This ring surrounds the rotor of a slow vane motor that turns a grab. It forms the track and leads oil in and out.

Datum: motor axis and lower face.
- Rotor: radius 78 mm, 39.965 mm wide, 0.035 mm total end play. Eight vanes, 7.95 mm thick and evenly spaced, can reach a radius of 90 mm.
- Iron covers above and below each centre the ring in a recess 262 mm across and 5 mm deep. Each carries a 204 × 3 O-ring against the ring's face.
- Twelve M16 screws pass through on a 232 mm circle, the first at 0°. A 10 mm dowel sits on that circle at 15°.
- A valve bolts on at −90°, with G3/8 ports 25 mm either side of centre, at mid-height and 131 mm from the axis.
- 1,100 Nm either way at 210 bar, on 20 L/min. Side loads on the rotor should balance.
- 120 a year.

Balanced side loads call for two equal lobes. The track runs from radius 78.5 mm at the lands to 90 mm, the vanes' limit. It displaces 428 cm³ a turn, or 1,430 Nm at 210 bar, so it needs 77 % efficiency. Each land spans 48°, more than the 45° vane pitch, so one vane always seals it.

The ring is 40 mm thick, which leaves the rotor its end play. Each face has a ring channel, 6 mm wide and deep, that joins two opposite ramps through wide notches. One face feeds and the other drains, and drillings lead to the two ports. The channels lie inside the O-rings.

Vanes rub the track under pressure, so the steel is 42CrMo4, tempered, with the milled track induction hardened. The ring is turned from tube. Its faces and its spigots, 262 g6 (261.951 to 261.983 mm), are ground, because end leakage depends on flatness.

CAD program (FreeCAD, mm):

```python
"""Stator ring."""

import FreeCAD as App
import Part
from FreeCAD import Vector
import math


def polar(r, angle):
    return r * math.cos(math.radians(angle)), r * math.sin(math.radians(angle))


def ring_of(r, count, first=0):
    return [polar(r, first + 360 * k / count) for k in range(count)]


G38 = (16.66, 1.337, 15.25)
PORT_TAP, PORT_DRILL, PORT_FACE, OIL_D = 14, 18, 26, 8   # G3/8 ports to ISO 1179
ROTATOR_D = 274
STATOR_Z = 102
HEAD_Z = 142
LIP_D, LIP_H, LIP_PLAY = 262, 5, 0.06  # each cover centres the ring in its recess, H7/g6, drawn here with the mean play
CLAMP_R = 116
CLAMP_CLEAR = 17.5
CLAMP_BOLTS = ring_of(CLAMP_R, 12)
DOWELS = [polar(CLAMP_R, 15)]
DOWEL_D = 10
STATOR_T = HEAD_Z - STATOR_Z
ROTOR_R, CAM_MINOR, CAM_R, CAM_LAND, CAM_BLEND = 78, 78.5, 90, 24, 45
CHANNEL, NOTCH_ANGLE, NOTCH_W = (97, 6, 6), 46.5, 60   # ring channels and their ways into the ramps
MOTOR_PORT_SEAT, MOTOR_PORT_X, MOTOR_PORT_L = 131, 25, 41
MOTOR_RISER_Y = -(CHANNEL[0] ** 2 - MOTOR_PORT_X ** 2) ** 0.5


def chamfered(corners):
    """The points of a profile (r, z); a third number is the chamfer at that corner."""
    points = []
    for before, here, after in zip(corners[-1:] + corners, corners, corners[1:] + corners[:1]):
        if len(here) != 3:
            points.append(here)
            continue
        for other in (before, after):
            share = here[2] / math.dist(here[:2], other[:2])
            points.append((here[0] + share * (other[0] - here[0]), here[1] + share * (other[1] - here[1])))
    return points


def section(corners):
    """Half the section of a round piece, to revolve about z."""
    points = [Vector(r, 0, z) for r, z in chamfered(corners)]
    return Part.Face(Part.makePolygon(points + points[:1]))


def holes(places, d, length, z=0):
    """Holes along +z from the height z."""
    return [Part.makeCylinder(d / 2, length, Vector(x, y, z)) for x, y in places]


def drilling(at, way, *steps):
    """A stepped hole from a point along a direction; each step is (diameter, depth)."""
    return [Part.makeCylinder(d / 2, depth, Vector(*at), Vector(*way)) for d, depth in steps]


def face_groove(size, z, way=-1):
    r, width, depth = size
    base = Vector(0, 0, min(z, z + way * depth))
    return Part.makeCylinder(r + width / 2, depth, base).cut(Part.makeCylinder(r - width / 2, depth, base))


def notch(angle, z, way):
    """A pocket with rounded corners from the ring channel into a ramp."""
    depth = CHANNEL[2]
    corner = Vector(NOTCH_FROM, -NOTCH_W / 2, min(z, z + way * depth))
    box = Part.makeBox(NOTCH_TO - NOTCH_FROM, NOTCH_W, depth, corner)
    box = box.makeFillet(NOTCH_R, [e for e in box.Edges if e.BoundBox.ZLength > depth / 2])
    return box.rotated(Vector(0, 0, 0), Vector(0, 0, 1), angle)


def arc(centre, r, start, end):
    """An arc about a centre between two angles."""
    points = [Vector(*centre) + Vector(*polar(r, angle)) for angle in (start, (start + end) / 2, end)]
    return Part.Arc(*points).toShape()


def cam_track():
    """The two-lobed track: a land close to the rotor at front and back, straight ramps, and a long arc at each side."""
    blend_r = CAM_R - CAM_BLEND
    blend_end = CAM_LAND + math.degrees(math.acos((CAM_MINOR - CAM_BLEND) / blend_r))
    edges = []
    for turn in (90, 270):
        ramp_a, ramp_b = turn + CAM_LAND, turn + 180 - CAM_LAND
        long_a, long_b = turn + blend_end, turn + 180 - blend_end
        centre_a, centre_b = polar(blend_r, long_a), polar(blend_r, long_b)
        edges += [
            arc((0, 0), CAM_MINOR, turn - CAM_LAND, ramp_a),
            Part.LineSegment(Vector(*polar(CAM_MINOR, ramp_a)),
                             Vector(*centre_a) + Vector(*polar(CAM_BLEND, ramp_a))).toShape(),
            arc(centre_a, CAM_BLEND, ramp_a, long_a),
            arc((0, 0), CAM_R, long_a, long_b),
            arc(centre_b, CAM_BLEND, long_b, ramp_b),
            Part.LineSegment(Vector(*centre_b) + Vector(*polar(CAM_BLEND, ramp_b)),
                             Vector(*polar(CAM_MINOR, ramp_b))).toShape(),
        ]
    return Part.Face(Part.Wire(edges))


STATOR_FACES = [(STATOR_T, -1, 1, (-90 + NOTCH_ANGLE, 90 + NOTCH_ANGLE)), (0, 1, -1, (-90 - NOTCH_ANGLE, 90 - NOTCH_ANGLE))]
STATOR_SPIGOT, STATOR_STEP, STATOR_BORE = (LIP_D - LIP_PLAY) / 2, LIP_H + 0.5, 150
STATOR_PROFILE = [(STATOR_BORE / 2, 0), (STATOR_SPIGOT, 0, 0.8), (STATOR_SPIGOT, STATOR_STEP), (ROTATOR_D / 2, STATOR_STEP, 1), (ROTATOR_D / 2, STATOR_T - STATOR_STEP, 1),
                  (STATOR_SPIGOT, STATOR_T - STATOR_STEP), (STATOR_SPIGOT, STATOR_T, 0.8), (STATOR_BORE / 2, STATOR_T)]
NOTCH_FROM, NOTCH_TO, NOTCH_R = ROTOR_R - 12, CHANNEL[0] - 1, 4.5

stator = section(STATOR_PROFILE).revolve(Vector(0, 0, 0), Vector(0, 0, 1), 360)
cuts = [cam_track().extrude(Vector(0, 0, STATOR_T))]
cuts += holes(CLAMP_BOLTS, CLAMP_CLEAR, STATOR_T)
cuts += holes(DOWELS, DOWEL_D, STATOR_T)
for z, way, side, ramps in STATOR_FACES:
    cuts.append(face_groove(CHANNEL, z, way))
    cuts += [notch(angle, z, way) for angle in ramps]
    seat = (side * MOTOR_PORT_X, -MOTOR_PORT_SEAT, STATOR_T / 2)
    cuts += drilling((seat[0], MOTOR_RISER_Y, z), (0, 0, way), (OIL_D - 1, STATOR_T / 2))
    cuts += drilling(seat, (0, -1, 0), (PORT_FACE, 10))
    cuts += drilling(seat, (0, 1, 0), (G38[0], PORT_TAP), (G38[2], PORT_DRILL), (OIL_D, MOTOR_PORT_L))

for tool in cuts:
    stator = stator.cut(tool)

result = stator.removeSplitter()
Part.show(result)
```
